Behind the camera column of a patrol robot stands a small box for cables, topped by a beacon. This part is the left half of its wall. 120 are needed a year.

Datum: the box's centre on the deck plate; x rearward.
- The right half meets it on the robot's middle plane and is joined there for good. Outside, the box is 205 long and 208 wide.
- Lid: underside 102 above the plate, corners of 10 mm radius. A step of 200 x 203, 1.5 deep, drops inside the wall.
- Four posts inside pull the lid down towards the plate.
- An antenna bracket lies against the left face. Its two M5 threads are 67 up, at x = −25.5 and 77.5. With antennas it weighs 1.1 kg, tripled by rough ground.
- Rain, sun, and a visible painted face.

The lid's posts already clamp whatever stands between lid and plate, so this wall needs no flange or feet of its own. It is a plain U, 102 high, 205 long and 104 deep, laser-cut from 2 mm 5052-H32 and bent twice. As an open half it comes off the brake easily, where a closed ring would trap the tool.

An inside radius of 8 mm makes 10 mm outside, which matches the lid's corners. The 2 mm wall leaves 201 mm inside and so gives the lid's step 0.5 mm of play at each end.

Two 5.5 mm holes in the long face take the bracket's M5 screws from within. At three times its weight the bracket pulls with about 32 N, a small load for a wall held at both corners, at the foot and under the lid.

The part in build123d (millimetres):

```python
"""Left rear housing.

Drawn in the robot's place: x to the rear, y to the robot's right, z up. The brief's datum lies at (432.5, 0, 480).
"""

import math
from build123d import *

CLEAR = {3: 3.4, 4: 4.5, 5: 5.5, 6: 6.6, 8: 9}
SKIN = 2
DECK_Z = 468
DECK_TOP = DECK_Z + SKIN
TOP_T = 10
TOP_Z = DECK_TOP + TOP_T
HUT_X = (330, 535)
HUT_W = 208
HUT_Z = 582
HUT_R = 8
ANTENNA_XS = (418, 499)
MAST_X, MAST_SIZE, MAST_Z = sum(ANTENNA_XS) / 2, (153, 68, 28), 547
SIDES = (-1, 1)


def facing(point, z, x=None):
    """A place at point whose z axis looks along z."""
    return Location(Plane(point, x or ((0, 1, 0) if abs(z[0]) > 0.9 else Vector(1, 0, 0) - Vector(z) * z[0] / Vector(z).length ** 2), z))


def drill(places, d, depth):
    with Locations(*places):
        Hole(d / 2, depth)


def inset(points, by):
    """An open line with each of its edges moved to the right by its own distance."""
    points = [Vector(p) for p in points]
    ways = [(b - a).normalized() for a, b in zip(points, points[1:])]
    moved = [p + Vector(w.Y, -w.X) * d for p, w, d in zip(points, ways, by)]
    corners = [p + u * ((q - p).cross(w).Z / u.cross(w).Z) for p, u, q, w in zip(moved, ways, moved[1:], ways[1:])]
    return [(p.X, p.Y) for p in (moved[0], *corners, points[-1] + moved[-1] - points[-2])]


def eased(points, radii):
    """The edges of an open line whose corners are rounded."""
    points, edges = [Vector(p) for p in points], []
    start = points[0]
    for a, b, c, r in zip(points, points[1:], points[2:], radii):
        u, w = (b - a).normalized(), (c - b).normalized()
        half = math.radians(u.get_angle(w)) / 2
        first, last = b - u * r * math.tan(half), b + w * r * math.tan(half)
        edges += [Edge.make_line(start, first)] if (first - start).length > 1e-6 else []
        edges.append(Edge.make_tangent_arc(first, u, last))
        start = last
    return [*edges, Edge.make_line(start, points[-1])]


def strip(plane, points, t, r):
    """Section of a bent sheet. points are the corners of one face, the metal lies to their right, r is the inside radius."""
    radii = r if isinstance(r, tuple) else [r] * (len(points) - 2)
    left = [(Vector(b) - Vector(a)).cross(Vector(c) - Vector(b)).Z > 0 for a, b, c in zip(points, points[1:], points[2:])]
    other = inset(points, [t] * len(points))
    edges = eased(points, [v + t * (not k) for v, k in zip(radii, left)]) + eased(other, [v + t * k for v, k in zip(radii, left)])
    face = Face(Wire([*edges, Edge.make_line(points[0], other[0]), Edge.make_line(points[-1], other[-1])]))
    return plane * (face if face.normal_at().Z > 0 else -face)


def within(place, places):
    return [place * p for p in places]


def pair(pitch, z=0):
    return [Pos(k * pitch / 2, 0, z) for k in SIDES]


MAST = facing((MAST_X, -HUT_W / 2, MAST_Z), (0, -1, 0))
MAST_HOLES = pair(MAST_SIZE[0] - 50)


def make_right_rear_housing():
    (a, b), y = HUT_X, HUT_W / 2
    with BuildPart() as housing:
        extrude(strip(Plane.XY.offset(TOP_Z), [(a, 0), (a, y), (b, y), (b, 0)], SKIN, HUT_R), amount=HUT_Z - TOP_Z)
    return housing.part


with BuildPart() as housing:
    add(make_right_rear_housing())
    mirror(about=Plane.XZ, mode=Mode.REPLACE)
    drill(within(MAST, MAST_HOLES), CLEAR[5], SKIN)

result = housing.part
```
